Two guide rods in a carton gripper are screwed tight at one end of a welded frame. Their other ends need support, which is this part's job.

1. It closes the end of a sheet hood, 200 mm deep and 150 mm high outside, with 6 mm outer corners, and is joined to it permanently.
2. The rods are 24.98 mm across. They lie 122 mm behind the hood's front edge, 36 mm above and below mid-height.
3. They are pushed in from outside through this part, once the sliding jaw is in the frame, and can be drawn out the same way.
4. Each rod presses sideways with up to 1300 N: about 440 N from the clamping, the rest from the weight of the sliding jaw and half of a 50 kg carton, which hang ahead of the rods.
5. The rods must stay parallel after the frame has been welded.
6. Requirement: 60 a year, for dry indoor use.

The rods are already held lengthwise at their other end, so this plate only has to keep them from moving sideways. Two plain holes do that and leave the way free for fitting the rods from outside.

At 1300 N on a 25 mm rod in 10 mm of plate, the pressure is 5.2 MPa, so ordinary S235 is enough.

The holes are 25.25 mm, about a quarter of a millimetre over the rod. A closer fit would make two rods, already located at the far end, hard to push home. The small shake that remains is the price.

Only the outline is laser-cut, 200 x 150 mm with the hood's 6 mm corners. Welding would shift any holes made beforehand, so they are drilled in the finished frame, in line with the rods' seats at the other end. A lead-in on the outside helps the rods enter.

The model, in CadQuery:

```python
"""Far plate. x = 0 lies 20 mm behind the hood's front edge, y = 0 at mid-height; the face at z = 10 is the outside."""

import cadquery as cq

SLIP = 0.25
LEAD_IN = 1
FRAME_FRONT, FRAME_BACK, FRAME_H, END_T = -20, 180, 150, 10
HOOD_T = 3
ROD_X, ROD_PITCH = 102, 72
ROD_D = 25


def reamed(place, d):
    """A hole for a pin, with its lead-in, against the z axis of a place."""
    return place.cskHole(d, d + LEAD_IN, 90)


RODS = [(ROD_X, s * ROD_PITCH / 2) for s in (-1, 1)]

plate = (
    cq.Workplane("XY", origin=(FRAME_FRONT, 0, 0))
    .box(FRAME_BACK - FRAME_FRONT, FRAME_H, END_T, centered=(False, True, False))
    .edges("|Z")
    .fillet(2 * HOOD_T)
)

result = reamed(
    plate.faces(">Z").workplane(origin=(0, 0, END_T)).pushPoints(RODS),
    ROD_D + SLIP,
)
```
